Three motor leads, each 3 mm thick, run side by side along the flat face of a drone's arm and must be held down and shielded from propeller wash and knocks, yet stay visible for inspection. The arm is 15 mm wide, and its face is free from 87 to 172 mm from the aircraft's centre, between the leg plates and the motor plate. Both faces of four arms need one, so 2,400 are used a year, outdoors between -10 and 40 °C, and they have to come off when an arm is changed.

The section is the same all along, so the cover is a clear polycarbonate channel sawn to 64 mm, with no work after the cut but deburring, as a raw end would chafe the leads. Polycarbonate is tough in the cold and shows the leads.

The channel has 0.6 mm walls and stands 4.8 mm high, which leaves 4.2 mm inside. Its flanks lean in from 11.5 mm at the foot to 8.5 mm at the crown, and three 3 mm leads still fit side by side on the arm. A brim on each side widens the foot to 14.5 mm, just inside the arm's edges. That gives about 2 mm of flat sole along each side for double-sided tape, so the arm needs no holes and the cover peels off. The length leaves space at both ends for the leads to bend away.

The model, in build123d:

```python
"""Wire cover. Its sole lies on z = 0 and x runs out along the arm; x = 0 is its inner end, 95 mm from the aircraft's centre."""

import math
from build123d import *

COVER_L = 64
COVER_WALL = 0.6
COVER_BRIM, COVER_BASE, COVER_CROWN, COVER_H = 14.5, 11.5, 8.5, 4.8  # an open channel over three 16 AWG leads, 3 across


def both_sides(half):
    """The corners of the sketch's +x half, in order, and their twins at -x, in reverse."""
    return half + [(-n[0], *n[1:]) for n in reversed(half)]


def cover_section():
    """The corners of the wire cover's section: a channel with a brim to each side for the tape."""
    slope = (COVER_BASE - COVER_CROWN) / 2 / COVER_H
    flank = lambda z, wall=0: (COVER_BASE / 2 - slope * z - wall * math.hypot(1, slope), z)
    return both_sides([flank(COVER_H - COVER_WALL, COVER_WALL), flank(0, COVER_WALL), (COVER_BRIM / 2, 0), (COVER_BRIM / 2, COVER_WALL), flank(COVER_WALL), flank(COVER_H)])


with BuildPart() as cover:
    with BuildSketch(Plane.YZ):
        Polygon(*cover_section(), align=None)
    extrude(amount=COVER_L)

result = cover.part
```
